Front half of a small wind generator's housing. Distances run forwards from the joint with the rear half.

- Holds a 40 x 12 mm sealed bearing from 30.85 to 42.85 mm. Thrust is 300 N rearwards; a DIN 472 ring, 40 x 1.75, keeps the bearing from moving forwards.
- Centres a 135 mm stator core that ends at 24 mm, and takes about half of 130 W from it. The core's length must not hold the joint open. Its back has a round notch, 4.5 mm wide, for each of the four case screws.
- Clears the winding, which reaches 30.5 mm at radii of 48 to 64 mm (60 mm at the screws), the core's plastic end cap, whose rim reaches 25.5 mm at a radius of 65.5 mm (61.8 mm at the screws), and the rotor, which ends at 24 mm.
- Meets the rear half metal to metal out to 137 mm diameter. Outside that, its rim stands 0.8 mm back for a gasket.
- Four M4 x 75 screws on a 136 mm circle, undersides of heads at 29.5 mm on 1 mm seals.
- The turning blade hub starts at 49.85 mm. Diameter limit 165 mm.
- Rain and wind; 10,000 a year.

The shell must locate a bearing and a stator on one axis and give off heat. At 10,000 a year I die cast it in A380 with 68 fins, 3.5 mm high, along the draw.

Rim, stator seat and bearing bore are turned in one chucking, the bore with a bar that reaches through the shoulder's opening, so they share an axis. The stator seat is 135.05 mm, which slides over the core, and 25 mm deep, so 1 mm stays free ahead of the core.

The bearing sits in a 48.5 mm boss, 11 mm high, against a 3 mm thick shoulder with a 35 mm opening. Thrust presses on that shoulder with about 1 MPa. Eight inner ribs tie the bearing hub to the 3 mm end wall. The ring's groove keeps 3.8 mm of metal ahead of it, the standard's margin. The boss ends at 48.5 mm, 1.35 mm short of the blade hub.

Screw heads sink into 8.5 mm pockets, 9 mm deep, so nothing stands out in front.

The model, in CadQuery:

```python
"""Front shell."""

import cadquery as cq
from math import cos, radians, sin, sqrt, tan

BODY_D, BODY_L = 150, 75
SEAM = 1.6
RIM_Z, FACE_Z = SEAM / 2, BODY_L / 2
FIN_H = 3.5
DRUM_R = BODY_D / 2 - FIN_H
FIN_PITCH, FIN_FLANK, FIN_TIP_R, FIN_BLEND, FIN_END_R = 5, 7, 1.2, 0.8, 1.2
FIN_END_CENTRE = (BODY_D / 2 - 1.7, FACE_Z - 1.1)
DRAFT, CORE_DRAFT = 1, 1.6
SCREW_RIB_R, SCREW_RIB_CREST = 7.5, 74.2
BOSS_D, BOSS_H, BOSS_DRAFT, BOSS_EDGE, BOSS_BLEND = 48.5, 11, 4, 1.5, 4
BOSS_Z = FACE_Z + BOSS_H
END_WALL = 3
INNER_R, COLUMN_R, CAST_BLEND = 66.2, 5.5, 0.9  # beyond the stator's seat, with a column round each screw
FLOOR_Z = FACE_Z - END_WALL
RIBS, RIB_W, RIB_R, RIB_STEP, HUB_WALL, HUB_DRAFT, HUB_BLEND = 8, 3, 44, 1, 4, 2.5, 1.5  # ribbed bearing hub
STOP_R = 68.5  # inside it the shells meet metal to metal, which sets the gasket's squeeze
SCREWS = 4
SCREW_R = 68
SINK_D, SINK_DEPTH, SINK_EDGE, CLEAR_D = 8.5, 9, 0.6, 4.5
SINK_Z = FACE_Z - SINK_DEPTH
FRONT_D = 40
FRONT_W = 12
GROOVE_D = 42.5
GROOVE_W = 1.85
GROOVE_MARGIN = 3.8
CLIP_Z = BOSS_Z - GROOVE_MARGIN - GROOVE_W
FRONT_Z = CLIP_Z - FRONT_W
SHOULDER_D, SHOULDER_Z = 35, FRONT_Z - END_WALL
LEAD_IN = 0.4
HOUSING_D = FRONT_D - 0.015
STATOR_D = 135
STACK = 48
LAMINATION = 0.5
SEAT_PLAY = 0.05
STACK_PLAY = 2 * LAMINATION  # room ahead of the core, whose ends stay as stamped
CORE_Z = STACK / 2
FRONT_SEAT_D = STATOR_D + SEAT_PLAY


def round_bar(d, z0, z1, taper):
    """Diameter d at z0, narrowing by the taper on its way to z1."""
    end = d - 2 * abs(z1 - z0) * tan(radians(taper))
    return cq.Workplane(obj=cq.Solid.makeCone(d / 2, end / 2, abs(z1 - z0), cq.Vector(0, 0, z0), cq.Vector(0, 0, z1 - z0)))


def rims(d, z):
    """Picks the round edges of diameter d at the height z."""
    return lambda e: e.geomType() == "CIRCLE" and abs(2 * e.radius() - d) < 0.2 and abs(e.Center().z - z) < 0.01


def revolved(points):
    """A solid of revolution about z, from radius and z."""
    return cq.Workplane("XZ").polyline(points).close().revolve(360, (0, 0, 0), (0, 1, 0))


def polar(r, angle):
    return cq.Vector(r * cos(radians(angle)), r * sin(radians(angle)))


def mirrored(points):
    return [cq.Vector(p.x, -p.y) for p in points]


def turned(steps, angle):
    """The steps of an outline, turned about z."""
    turn = cq.Location((0, 0, 0), (0, 0, 1), angle)
    return [[(turn * cq.Location(p)).toTuple()[0][:2] for p in step] for step in steps]


def arc(centre, r, start, end):
    """Start, middle and end of an arc, given the directions of its ends from the centre."""
    start, end = start.normalized(), end.normalized()
    return [centre + way * r for way in (start, (start + end).normalized(), end)]


def ring(steps, z):
    """A closed outline at the height z; each step is a line's end, or an arc's middle and end."""
    outline = cq.Workplane("XY", origin=(0, 0, z)).moveTo(*steps[-1][-1])
    for step in steps:
        outline = outline.threePointArc(*step) if len(step) == 2 else outline.lineTo(*step[0])
    return outline.wire().val()


def hollow_section(z):
    """The cored hollow, which narrows by its draft from CORE_Z on."""
    inset = (z - CORE_Z) * tan(radians(CORE_DRAFT))
    column = cq.Vector(SCREW_R, 0)
    reach = INNER_R - HUB_BLEND
    x = (reach**2 + SCREW_R**2 - (COLUMN_R + HUB_BLEND) ** 2) / (2 * SCREW_R)
    centre = cq.Vector(x, -sqrt(reach**2 - x**2))
    side = arc(centre, HUB_BLEND - inset, centre, column - centre)
    a, b, c = side
    d, e, f = mirrored(side)
    steps = []
    for i in range(SCREWS):
        steps += turned(
            [
                (polar(INNER_R - inset, -180 / SCREWS), a),
                (b, c),
                (polar(SCREW_R - COLUMN_R - inset, 0), f),
                (e, d),
            ],
            i * 360 / SCREWS,
        )
    return ring(steps, z)


def shell_hollow():
    hollow = cq.Solid.makeLoft([hollow_section(CORE_Z), hollow_section(FLOOR_Z)], True)
    return cq.Workplane(obj=hollow).faces(">Z").edges().fillet(CAST_BLEND)


def fin_side(root, root_r, inset):
    """The blend and flank on one side of a fin along x, which rises from a round root."""
    flank = radians(FIN_FLANK)
    tip = cq.Vector(BODY_D / 2 - FIN_TIP_R, 0)
    out = cq.Vector(sin(flank), -cos(flank))
    down = cq.Vector(-cos(flank), -sin(flank))
    start = tip + out * (FIN_TIP_R + FIN_BLEND) - root
    along = start.dot(down)
    drop = -along - sqrt(along**2 - start.dot(start) + (root_r + FIN_BLEND) ** 2)
    centre = root + start + down * drop
    return arc(centre, FIN_BLEND + inset, root - centre, out * -1) + [tip + out * (FIN_TIP_R - inset)]


def fin_section(z):
    """The finned outside, which narrows by its draft from RIM_Z on."""
    inset = (z - RIM_Z) * tan(radians(DRAFT))
    on_drum = fin_side(cq.Vector(0, 0, 0), DRUM_R, inset)
    on_rib = fin_side(polar(SCREW_RIB_CREST - SCREW_RIB_R, -FIN_PITCH), SCREW_RIB_R, inset)
    steps = []
    for angle in range(FIN_PITCH, 360, FIN_PITCH):
        if angle % 90 == 0:
            continue  # a screw rib stands here
        if (angle - FIN_PITCH) % 90 == 0:
            a, b, c, d = on_rib
            valley = polar(SCREW_RIB_CREST - inset, -FIN_PITCH)
        else:
            a, b, c, d = on_drum
            valley = polar(DRUM_R - inset, -FIN_PITCH / 2)
        e, f, g, h = mirrored(on_rib if (angle + FIN_PITCH) % 90 == 0 else on_drum)
        crest = polar(BODY_D / 2 - inset, 0)
        steps += turned([(valley, a), (b, c), (d,), (crest, h), (g,), (f, e)], angle)
    return ring(steps, z)


def finned_cup():
    """68 fins, four screw ribs and a full seat for the stator."""
    x, z = FIN_END_CENTRE
    fin_ends = (  # rounded ends of the fins
        cq.Workplane("XZ")
        .moveTo(x + FIN_END_R, z)
        .lineTo(x + 2 * FIN_END_R, z)
        .lineTo(x + 2 * FIN_END_R, z + 2 * FIN_END_R)
        .lineTo(x, z + 2 * FIN_END_R)
        .lineTo(x, z + FIN_END_R)
        .threePointArc((x + FIN_END_R / sqrt(2), z + FIN_END_R / sqrt(2)), (x + FIN_END_R, z))
        .close()
        .revolve(360, (0, 0, 0), (0, 1, 0))
    )
    stop = cq.Workplane("XY").circle(STOP_R).extrude(RIM_Z)
    return (
        cq.Workplane(obj=cq.Solid.makeLoft([fin_section(RIM_Z), fin_section(FACE_Z)], True))
        .cut(fin_ends)
        .union(stop)
        .cut(turned_mouth(FRONT_SEAT_D, CORE_Z + STACK_PLAY))
        .cut(shell_hollow())
    )


def rib(height, level, length):
    """It stands on z = 0 and runs along x, level at first, then sloping into its wall."""
    top = RIB_W / 2 - height * tan(radians(HUB_DRAFT))
    slope = (
        cq.Workplane("XZ")
        .polyline([(level, height), (length, 0), (length, height)])
        .close()
        .extrude(RIB_W, both=True)
    )
    return (
        cq.Workplane("YZ")
        .polyline(
            [
                (-RIB_W, -END_WALL / 2),
                (RIB_W, -END_WALL / 2),
                (RIB_W, 0),
                (RIB_W / 2, 0),
                (top, height),
                (-top, height),
                (-RIB_W / 2, 0),
                (-RIB_W, 0),
            ]
        )
        .close()
        .extrude(length)
        .edges("|X")
        .filter(lambda e: abs(e.Center().z) < 0.01 and abs(e.Center().y) < 0.75 * RIB_W)
        .fillet(CAST_BLEND)
        .cut(slope)
    )


def front_boss():
    hub_d = FRONT_D + 2 * HUB_WALL
    boss = (
        cq.Workplane("XY", origin=(0, 0, FLOOR_Z))
        .circle(RIB_R + RIB_W)
        .extrude(END_WALL)
        .union(round_bar(hub_d, FLOOR_Z, SHOULDER_Z, HUB_DRAFT))
        .edges()
        .filter(rims(hub_d, FLOOR_Z))
        .fillet(HUB_BLEND)
    )
    web = (
        rib(FLOOR_Z - SHOULDER_Z - RIB_STEP, hub_d / 2, RIB_R)
        .rotate((0, 0, 0), (1, 0, 0), 180)
        .translate((0, 0, FLOOR_Z))
    )
    for i in range(RIBS):
        boss = boss.union(web.rotate((0, 0, 0), (0, 0, 1), (i + 0.5) * 360 / RIBS))
    nose = round_bar(BOSS_D, FACE_Z, BOSS_Z, BOSS_DRAFT).faces(">Z").edges().fillet(BOSS_EDGE)
    return boss.union(nose).edges().filter(rims(BOSS_D, FACE_Z)).fillet(BOSS_BLEND)


def turned_mouth(d, depth):
    """The stator's seat, with its lead-in and shoulder."""
    return revolved([(0, 0), (d / 2 + LEAD_IN, 0), (d / 2, LEAD_IN), (d / 2, depth), (0, depth)])


bore = revolved(
    [
        (0, FRONT_Z),
        (HOUSING_D / 2, FRONT_Z),
        (HOUSING_D / 2, CLIP_Z),
        (GROOVE_D / 2, CLIP_Z),
        (GROOVE_D / 2, CLIP_Z + GROOVE_W),
        (HOUSING_D / 2, CLIP_Z + GROOVE_W),
        (HOUSING_D / 2, BOSS_Z - LEAD_IN),
        (HOUSING_D / 2 + LEAD_IN, BOSS_Z),
        (0, BOSS_Z),
    ]
)
shell = (
    finned_cup()
    .union(front_boss())
    .cut(round_bar(SHOULDER_D, SHOULDER_Z, FRONT_Z, HUB_DRAFT))
    .cut(bore)
)
screw = round_bar(SINK_D, FACE_Z, SINK_Z, HUB_DRAFT).union(round_bar(CLEAR_D, SINK_Z, 0, -DRAFT))
for i in range(SCREWS):
    shell = shell.cut(screw.translate(polar(SCREW_R, i * 360 / SCREWS)))

result = shell.edges().filter(rims(SINK_D, FACE_Z)).fillet(SINK_EDGE)
```
